Two chips in an optical module must shed their heat into the metal housing, and this part bridges the gap. Each chip's face is 4 x 4 mm and gives off up to 0.55 W. Opposite it stands a flat metal pedestal, 4.3 mm square. The faces are 1.15 mm apart, and the stack of board and housing can shift that by 0.1 either way. Allow 10 K across the part at most. It goes on the pedestal before the board is lowered, and has to stay there unaided. Case temperature runs from 0 to 70 °C. Two a module makes 100,000 a year.

The gap varies, so the part has to be soft: tacky, ceramic-filled silicone sheet of 5 W/mK, which clings to the pedestal by itself.

At 1.5 mm free thickness it is squeezed 23% in the nominal gap. If the gap opens to 1.25 it still has 17%, and at 1.05 it has 30%, so contact is never lost.

I match the chip's 4 x 4 mm face. The drop is 0.55 x 0.00115 / (5 x 0.000016) = 7.9 K, inside the 10 K.

The pads are cut from sheet with a steel-rule die, and 0.5 mm corner radii suit the bent rule.

The model, in FreeCAD:

```python
"""Thermal pad."""

import FreeCAD as App
import Part
from FreeCAD import Vector

CHIP = 4
PAD_T = 1.5
PAD_R = 0.5

# at its free thickness
pad = Part.makeBox(CHIP, CHIP, PAD_T, Vector(-CHIP / 2, -CHIP / 2, 0))
upright = [
    e for e in pad.Edges
    if abs(e.Vertexes[0].Z - e.Vertexes[1].Z) > PAD_T / 2
]
result = pad.makeFillet(PAD_R, upright)

Part.show(result)
```
